A small link is needed to hang a bell under each end of a bird swing's perch, two per swing and 100,000 a year.

The datum is the bottom of a fixed steel eye on the swing. The eye is bent from 2.4 mm wire, has a teardrop opening 3 mm wide, and stands square to the perch. A slit of 0.47 mm remains where its wire turns back, and the link must not slip out there.

The bell hangs below. It is 10 mm across and weighs under 1 g. On its top is a crowned strap 0.3 mm thick and 2.7 mm wide. There is 1.8 mm of height beneath its edges, and its top lies 0.8 mm above their underside. The bell must swing without striking the eye.

Both openings are already closed when the link goes on, by hand with pliers. Birds will tug at the bell, so tell us what pull the link bears. No sharp ends, please; it gets wet.

Both openings are closed beforehand, so the link itself must open. A jump ring does that: pliers twist it sideways and back.

I use 0.8 mm S355 steel wire. It passes under the strap with 1 mm to spare, but not through the eye's 0.47 mm slit. The ring is 12 mm outside and 10.4 mm inside. That hangs the strap about 7 mm below the eye's wire, more than the bell's 5 mm radius, so the bell swings clear while it hangs at the ring's bottom.

The wire is wrapped round a mandrel through 359 degrees. Its ends butt within about 0.1 mm, and the 0.3 mm strap cannot work out. A 0.1 mm chamfer and tumbling blunt them, and brass plating follows.

The price of easy fitting is a modest pull. Only the unbroken side carries load, at a lever of 5.6 mm. The wire starts to yield at 17.8 N·mm, so the ring starts to open at about 17.8 / 5.6 = 3 N.

The model, in FreeCAD:

```python
"""Ring, drawn lying flat. Origin: its centre, which hangs 2.8 mm below the bottom of the eye, with the ring upright."""

import FreeCAD as App
import Part
from FreeCAD import Vector

RING_D, RING_R = 0.8, 5.6
RING_BEND, RING_CHAMFER = 359, 0.1  # the ends butt closer than the bell's loop is thick

section = Part.Face(Part.Wire(Part.makeCircle(RING_D / 2, Vector(RING_R, 0, 0), Vector(0, 1, 0))))
ring = section.revolve(Vector(0, 0, 0), Vector(0, 0, 1), RING_BEND)
end_edges = [edge for face in ring.Faces if isinstance(face.Surface, Part.Plane) for edge in face.Edges]
ring = ring.makeChamfer(RING_CHAMFER, end_edges)

result = ring
Part.show(result)
```
